The base of the switch box on a feeder's motor: it carries the switch and cable gland and keeps wood dust off live parts. Depths are from its back face, which sits on a gasket.

- Motor pad: 62 × 78 mm, four M4 holes at 44 × 56 mm. Its centre is 4.5 mm below the box's. Its lead hole and earth screw lie about 29 mm below the box's centre.
- Switch: through the top wall, centre at 35 mm. Body 43 mm square, 78 mm long inside; four screws on a 36 mm square, 10 mm spindle hole.
- Gland: M20, through the bottom wall at 33 mm.
- Lid: 75 × 109 mm outside. Its edge meets the base at 37 mm. Inside, at 62.4 mm, it carries 2 mm of foam, to be squeezed to 1.4. Four 3.5 mm tapping screws at 64 × 98 mm.

400 V inside. 400 boxes a year.

With 400 V inside, the box should insulate and not feed a flame: ABS of class V0, injection moulded.

The lid's edge at 37 mm would cut across the switch's and gland's holes. So the base's wall goes on inside the lid, up to 61 mm, where its rim presses into the foam. Round switch and gland it also stands out flush with the outside, through notches in the lid. Each then seals on one unbroken wall.

The floor is 2.5 mm thick, the side walls 3.5 mm, about halved inside the lid. A shallow neck of 60 × 78 mm sits on the motor's pad and holds a window and the screw holes. Posts of 7 mm with 2.9 mm holes take the lid's screws, and are cored from behind to keep the plastic thin.

The holes in the top and bottom walls lie across the draft, so they are drilled. At 400 a year that is cheaper than side cores.

CAD program (CadQuery, mm):

```python
"""Switch box."""

import math
import cadquery as cq

DRAFT = 1
BOX_W = 75
BOX_H = 109
BOX_Z = (8, 37)
BOX_WALL = 2.5
BOX_DRAFT = 0.5
BOX_SIDE = 3.5
BOX_SKIRT = 1.5
BOX_RIM_Z = 61
BOX_NECK = (60, 78)
BOX_NECK_Y = -4.5
BOX_SCREWS = [(x, BOX_NECK_Y + y) for x in (-22, 22) for y in (-28, 28)]
BOX_WINDOW = (32, 68)
LID_CORNERS = [(x, y) for x in (-32, 32) for y in (-49, 49)]
SWITCH_Z, SWITCH_HOLES, GLAND_Z = 35, 36, 33
ENTRY_PADS = [(1, 22.5, 58), (-1, 15, 48)]  # side, half width and top of the walls that carry switch and gland


def discs(centres, d, z=0):
    return cq.Workplane("XY", origin=(0, 0, z)).pushPoints(centres).circle(d / 2)


def block(w, h, corner, y, z):
    sketch = cq.Sketch().rect(w, h).vertices().fillet(corner)
    return cq.Workplane("XY", origin=(0, y, z)).placeSketch(sketch)


def box_outline(z, inset=0):
    return block(BOX_W - 2 * inset, BOX_H - 2 * inset, 5.5 - inset, 0, z)


def neck_outline(z, inset=0):
    return block(BOX_NECK[0] - 2 * inset, BOX_NECK[1] - 2 * inset, 4 - inset, BOX_NECK_Y, z)


def box_window(z):
    return block(*BOX_WINDOW, 3, BOX_NECK_Y, z)


def box_wall(side, z):
    """At depth z on the box's top (1) or bottom (-1); its y is the wall's at the seam, where the box is widest."""
    return cq.Workplane("XZ", origin=(0, side * BOX_H / 2, z))


def entry_pads():
    """Where the base's wall stands through the lid's skirt, whole round the switch and the gland."""
    pads = cq.Workplane("XY")
    for side, w, top in ENTRY_PADS:
        pad = (
            cq.Workplane("XZ", origin=(0, side * (BOX_H / 2 - 1), 0))
            .polyline([(-w - 1.2, BOX_Z[1]), (w + 1.2, BOX_Z[1]), (w, top), (-w, top)])
            .close()
            .extrude(2, both=True)
            .edges("|Y and >Z")
            .fillet(2)
        )
        pads = pads.add(pad)
    return pads.combine()


def box_moulding():
    floor, seam = BOX_Z[0] + BOX_WALL, BOX_Z[1]
    rim_inset = BOX_SIDE - (BOX_RIM_Z - seam) * math.tan(math.radians(BOX_DRAFT))
    cavity = (
        box_outline(BOX_RIM_Z, rim_inset)
        .extrude(floor - BOX_RIM_Z, taper=BOX_DRAFT)
        .cut(discs(LID_CORNERS, 7, BOX_RIM_Z).extrude(-BOX_RIM_Z, taper=-BOX_DRAFT))
    )
    return (
        box_outline(seam)
        .extrude(BOX_RIM_Z - seam, taper=BOX_DRAFT)
        .intersect(entry_pads())
        .union(box_outline(seam, BOX_SKIRT + 0.15).extrude(BOX_RIM_Z - seam, taper=BOX_DRAFT))
        .union(box_outline(seam).extrude(BOX_Z[0] - seam, taper=BOX_DRAFT))
        .union(neck_outline(BOX_Z[0]).extrude(-BOX_Z[0], taper=DRAFT))
        .cut(cavity)
        .cut(neck_outline(floor, BOX_WALL).extrude(-BOX_Z[0], taper=DRAFT))
        .cut(box_window(0).extrude(BOX_WALL))
        .cut(discs(BOX_SCREWS, 4.5).extrude(BOX_WALL))
        .cut(discs(LID_CORNERS, 2.9, BOX_RIM_Z).extrude(-15, taper=BOX_DRAFT))
        .cut(discs(LID_CORNERS, 4.8, BOX_Z[0]).extrude(BOX_RIM_Z - BOX_Z[0] - 17.5, taper=BOX_DRAFT))
    )


switch = box_wall(1, SWITCH_Z).circle(10 / 2).extrude(BOX_SIDE + 1, both=True)
gland = box_wall(-1, GLAND_Z).circle(20.3 / 2).extrude(BOX_SIDE + 1, both=True)
switch_screws = (
    box_wall(1, SWITCH_Z)
    .rarray(SWITCH_HOLES, SWITCH_HOLES, 2, 2)
    .circle(4.5 / 2)
    .extrude(BOX_SIDE + 1, both=True)
)

result = box_moulding().cut(switch).cut(gland).cut(switch_screws)
```
